In a 10 A breaker, a hook of bimetal 9 mm wide needs a conducting mount that also sets its trip point, by lifting its tip up to 0.5 mm with an M2 x 4 set screw driven from above. Take the screw's axis, the bimetal's mid-plane and the level of the mount's socket as datum: the bimetal's short leg is welded on a face 4.7 mm up, from 1.4 mm behind the axis; the hook then passes 6.35 mm behind and returns 2.3 mm below, with its tip 11.6 mm in front. The socket is a slot 5.5 x 0.94 mm and 3 mm deep, from 2.1 mm in front to 3.4 mm behind, with its floor 15 mm to the left; on the right, a 3.16 x 1.16 mm slot, centred 1.9 mm in front, leads through a partition to a wire welded 24 mm from the mid-plane, and 100,000 mounts are needed a year.

The mount must hold the bimetal, carry its 10 A and yield to a screw. A C bent from 1 mm steel strip does all three: the lower leg is fixed, and the screw stands on it and spreads the upper one. The legs are 3.2 mm apart. For 0.5 mm at the tip, the screw moves about 0.5 x 5.3 / 16.9 = 0.16 mm, less than half a turn.

One millimetre of sheet holds too few threads, so a drawn collar adds 0.8 mm below, giving 1.8 mm or 4.5 pitches.

Steel draws less heat from the bimetal than copper would. The 9 mm width matches the bimetal along the weld.

The foot and the tab are blanked in one with the lower leg. The foot is 0.06 mm thicker than its socket, so it presses in. The 3 mm tab crosses the partition and costs little: 0.14 Ω mm²/m x 19.5 mm / 3 mm² = 0.9 mΩ, or 0.09 W.

The model, in OpenSCAD:

```openscad
// Bimetal support. X runs to the rear, Y up, and Z to the right from the bimetal's mid-plane.
// The screw's axis is at X = 34.6, and the level of the socket at Y = 15.
// FLOOR, BIMETAL_X and the last figures of SUPPORT_FOOT and SUPPORT_TAB count from a plane 6 mm to the right of the mid-plane.

$fn = 96;

FLOOR = -21;
STRIP_T = 1;
STRIP_R = 0.8;
BIMETAL_W = 9;
BIMETAL_X = -6;
SUPPORT = [[32.4, 19.2], [39.9, 19.2], [39.9, 15], [30.7, 15]];
SUPPORT_FOOT = [32.5, 38, FLOOR];
SUPPORT_TAB = [31.2, 34.2, 19.5];
ADJUSTER_Y = 34.6;
ADJUSTER_COLLAR = 0.8;
SUPPORT_Z = SUPPORT[3][1];

function arc(centre, r, a0, a1, steps = 24) =
    [for (i = [0:steps]) let (a = a0 + (a1 - a0) * i / steps) centre + r * [cos(a), sin(a)]];

module block(x0, x1, y0, y1, z0, z1) {
    translate([min(x0, x1), min(y0, y1), min(z0, z1)])
        cube([abs(x1 - x0), abs(y1 - y0), abs(z1 - z0)]);
}

// A rod along y; z0 and z1 count towards -y.
module rod(at, d, z0, z1) {
    rotate([90, 0, 0])
        translate([at[0], at[1], min(z0, z1)])
            cylinder(d = d, h = abs(z1 - z0));
}

// The section of a U-shaped strip that is bent along a centre line, open towards -x.
module bent(line, thickness, radius) {
    half = [0, thickness / 2];
    bend = radius + thickness / 2;
    upper = line[1] + [-bend, -bend];
    lower = line[2] + [-bend, bend];
    polygon(concat(
        [line[0] + half],
        arc(upper, radius + thickness, 90, 0),
        arc(lower, radius + thickness, 0, -90),
        [line[3] - half, line[3] + half],
        arc(lower, radius, -90, 0),
        arc(upper, radius, 0, 90),
        [line[0] - half]
    ));
}

module make_strip(line, thickness, radius, width) {
    linear_extrude(height = width, center = true)
        bent(line, thickness, radius);
}

module support() {
    difference() {
        union() {
            make_strip(SUPPORT, STRIP_T, STRIP_R, BIMETAL_W);
            for (leg = [SUPPORT_FOOT, SUPPORT_TAB])
                block(leg[0], leg[1], SUPPORT_Z - STRIP_T / 2, SUPPORT_Z + STRIP_T / 2, 0, leg[2] - BIMETAL_X);
            rod([ADJUSTER_Y, 0], 2 + STRIP_T, -SUPPORT[0][1], STRIP_T / 2 + ADJUSTER_COLLAR - SUPPORT[0][1]);
        }
        rod([ADJUSTER_Y, 0], 2, -SUPPORT[0][1] - 1, 2 - SUPPORT[0][1]);  // M2
    }
}

support();
```
